- The foot's rest on top of a pedal lever. Brake, accelerator and parking pedal each have one: 6,000 a year.
- It lies on the lever's end face, which is at least 26 mm long and 10 mm wide (12 on the parking pedal). Two M5 threads, 13 mm deep, lie on that face's long middle line, 6.5 mm either side of its centre.
- A 3 mm rubber pad is glued on top and needs a flat surface.
- The parking pedal stands 105 mm beside the brake, and the brake's plate swings past it.
- Push: 700 N, with the foot up to 20 mm off centre sideways.
- Wet, muddy boots.

The size is a balance between an easy target for a boot and the neighbouring pedal. At 90 mm wide, two plates pass each other with 15 mm between them; the other side is 80 mm, and the corners have 10 mm radii.

I use 5 mm S235, laser-cut, tumbled and powder-coated. Two 5.5 mm holes are countersunk to 11.2 mm at 90 degrees, so that flush M5 screws leave a flat face for the pad.

A foot 20 mm off centre tips the plate over the lever's edge, 5 mm out: 700 N x 15 mm = 10.5 Nm. The screws hold that with about 1 kN each. Even if only the 26 mm of plate over the lever worked, the bending stress would be 97 MPa.

The plate is symmetrical, so all three pedals share it.

The model, in FreeCAD:

```python
"""Pedal plate."""

import FreeCAD as App
import Part
from FreeCAD import Vector

PEDAL_PLATE = (90, 80, 5)
PEDAL_SCREWS = ((0, 6.5), (0, -6.5))
SCREW_DIAMETER = 5.5
HEAD_DIAMETER = 11.2

length, width, thickness = PEDAL_PLATE
plate = Part.makeBox(length, width, thickness, Vector(-length / 2, -width / 2, 0))
corners = [e for e in plate.Edges if e.BoundBox.ZLength > thickness / 2]
plate = plate.makeFillet(10, corners)

# A 90 degree countersink is as deep as its radius
head_radius = HEAD_DIAMETER / 2
for x, y in PEDAL_SCREWS:
    hole = Part.makeCylinder(SCREW_DIAMETER / 2, thickness + 2, Vector(x, y, -1))
    countersink = Part.makeCone(
        0, head_radius, head_radius, Vector(x, y, thickness - head_radius)
    )
    plate = plate.cut(hole).cut(countersink)

result = plate
Part.show(result)
```
